Three pivots of a hand toggle clamp share one bearing sleeve, so 15,000 are needed a year.

In two places, a 4.96 mm rivet passes through it and clamps fork cheeks onto its ends. The cheeks must then stand 13.4 mm apart. Soft steel pieces with 7 mm H7 bores turn on its outside under 7,550 N.

In the third, it is pressed into a 6.92 mm reamed bore in a steel arm 12.95 mm wide and turns on a hardened 5 m6 pin under 8,000 N. There it sits in a slot 13.5 mm wide and also locates the arm sideways.

The motion is slow and part-turn, about 200 strokes a shift for three years, with grease at assembly and dust about.

The sleeve is the wearing surface for softer parts, so it is 100Cr6, turned, hardened through and ground all over.

The outside is 6.95 mm: 0.05 mm of running play in the 7 mm bores, and 0.03 mm of interference in the 6.92 mm one. The bore is 5.07 mm. Pressing the sleeve in closes it by about 0.02 mm, which leaves some 0.04 mm on the 5 m6 pin; the rivets pass with 0.11 mm. The wall is then 0.94 mm.

Length is 13.4 mm, set by the cheeks. The rivets pull the cheeks hard against the ends, so the ends are ground square and the turning parts stay free. In the slot the same length gives 0.1 mm of side play. Each outer edge has a lead, 0.2 mm deep and 0.4 mm long, to start the press fit.

The model, in build123d:

```python
"""Pivot bush."""

from build123d import *

BUSH_D, BUSH_BORE, BUSH_LEAD, BUSH_LEAD_L = 6.95, 5.07, 0.2, 0.4  # pressing in closes the bore by 0.02
FORK_GAP = 13.4
length = FORK_GAP

with BuildPart() as sleeve:
    Cylinder(BUSH_D / 2, length)
    for end in sleeve.faces().filter_by(Axis.Z):
        chamfer(end.edges(), BUSH_LEAD, BUSH_LEAD_L, reference=end)
    Hole(BUSH_BORE / 2)

result = sleeve.part
```
